A small gear motor drives a stirrer, and it has to hang off an upright deck plate with its shaft pointing down. One per instrument, 300 a year. Datum: the motor's mounting face on its axis, in mm.

- Motor: 25 across and 40 tall, above its face. Boss 7 across and 2 high, two M3 threads 8.5 to left and right of the axis.
- Deck: its face is 18.55 behind the axis. Two M3 threads lie 20 to left and right, 16 above the motor's face.
- Below: a gear 31 across turns on the shaft; its top is 7 under the motor's face.
- Load: 2 W at 60 rpm, so 0.32 N m, or 23 N sideways where the gear meshes, 33 ahead of the deck.

The mating gear comes and goes with a disposable, so the axis must stay where it is.

The motor needs a level shelf and the deck an upright face, so one sheet with one bend does it. Aluminium 5052-H32 bends well, and 2 mm is enough: the 23 N at the mesh loads the deck screws with only 23 x 33 / 40 = 19 N each.

The shelf carries the motor on top and is as thick as its boss is high. That leaves 5 mm down to the gear. It reaches 12 past the axis, about the motor's radius. The boss sits in a 7.5 hole and the two screws in 3.4 holes.

The other leg stands 26 tall against the deck, behind the motor. Its screws are 40 apart, so their heads lie outside the motor's 25 mm and a driver reaches them from the front. The bracket is 52 wide, which leaves 6 beyond the screws, and the bend has an inside radius of 2.

The part in CadQuery (millimetres):

```python
"""Motor bracket.

Here y points up and z forward from the deck's face; y = 0 is the shelf's underside.
The brief's datum, the motor's face on its axis, lies at x = 0, y = 2, z = 18.55.
"""

import cadquery as cq

T = 2
DECK_Y = -75
CUP = (-148, -122, 518)
MODULE = 1
TEETH = 28
CENTRES = MODULE * TEETH + 0.45  # the play lets the cartridge's gear drop into mesh, and the nylon swell

MOTOR_HOLES = [(-8.5, 0), (8.5, 0)]
BRACKET_HOLES = [(-20, 18), (20, 18)]

axis = DECK_Y - CUP[1] - CENTRES

# Sheet of thickness T, bent with inside radius T
bracket = (
    cq.Workplane("YZ")
    .polyline([(0, 0), (26, 0), (26, T), (T, T), (T, axis + 12), (0, axis + 12)])
    .close()
    .extrude(26, both=True)
)
bracket = bracket.edges(cq.selectors.NearestToPointSelector((0, 0, 0))).fillet(2 * T)
bracket = bracket.edges(cq.selectors.NearestToPointSelector((0, T, T))).fillet(T)

base_holes = cq.Workplane("XY").pushPoints(BRACKET_HOLES).circle(3.4 / 2).extrude(T)
motor_holes = (
    cq.Workplane("XZ", origin=(0, 0, axis))
    .pushPoints(MOTOR_HOLES)
    .circle(3.4 / 2)
    .extrude(-T)
)
boss_hole = cq.Workplane("XZ", origin=(0, 0, axis)).circle(7.5 / 2).extrude(-T)

result = bracket.cut(base_holes).cut(motor_holes).cut(boss_hole)
```
